Four of these a hand, so 80 a year. Each is a strut that curls a prosthetic fingertip as the finger bends. Work in the finger's side plane with the lower pin as datum, y to the back and z toward the tip, finger straight.

The lower pin turns in a mount fixed to the palm, the upper one in the fingertip at (8.3, 31.9); both are 2 mm steel and tie this strut to its twin on the other side. The finger's fork turns 85° forward about (5.8, 1.0), and the fingertip a further 90° about a 2 mm pin in the fork at (4.3, 35.5). The strut must clear that pin, and also a bridge in the fork whose front face runs through (6.9, 11.5), (6.6, 14), (6.6, 17) and (8.5, 19.5). The gap for it is 2.4 mm wide. It carries 65 N in compression.

A straight strut 4.8 mm wide would cut into the fork's bridge even with the finger straight: the corner at (6.6, 17) lies 2.1 mm from the line between the pins, and half the strut is 2.4. This one has two knees, at (0.6, 9.5) and (7.8, 27.0), rounded on a 12 mm radius.

In a 2.4 mm gap it can be 1.8 mm thick, with 0.3 mm free on each side. The lower knee lies 1.65 mm off the line of force. At 4.8 mm width, 65 N gives 7.5 MPa of compression and 15.5 of bending, 23 in all.

Sideways it is slender. With free ends 33 mm apart it would buckle at about 35 N (PA12 at 1,650 MPa). Both pins are therefore glued into its 2.1 mm bores, and together with the twin they hold the ends square, which raises that to 140 N at best.

It is sintered PA12, printed lying flat. The eyes have a radius of 2.6 mm, and each bore a small chamfer for pin and glue.

CAD program (CadQuery, mm):

```python
"""Finger link. Here x runs to the back and y toward the tip (the brief's y and z), and the lower pin is at (-4.3, 13.5), not at the origin."""

import cadquery as cq

GLUE_D = 2.1
LINK_FOOT = (-4.3, 13.5)
LINK_HEAD = (4, 45.4)
LINK_T = 1.8
EYE_R = 2.6
LINK_W = 4.8
LINK_KNEES = [(-3.7, 23), (3.5, 40.5)]  # they clear the fork's bridge and the tip pin at full bend

spine = cq.Wire.makePolygon(
    [cq.Vector(x, y, 0) for x, y in (LINK_FOOT, *LINK_KNEES, LINK_HEAD)]
).fillet(12)

eyes = cq.Workplane("XY").pushPoints([LINK_FOOT, LINK_HEAD]).circle(EYE_R).extrude(LINK_T)

link = (
    cq.Workplane("XY")
    .newObject(spine.offset2D(LINK_W / 2))
    .toPending()
    .extrude(LINK_T)
    .union(eyes)
    .faces(">Z")
    .workplane(origin=(0, 0, 0))
    .pushPoints([LINK_FOOT, LINK_HEAD])
    .cskHole(GLUE_D, GLUE_D + 2 * 0.2, 90)
)

result = link
```
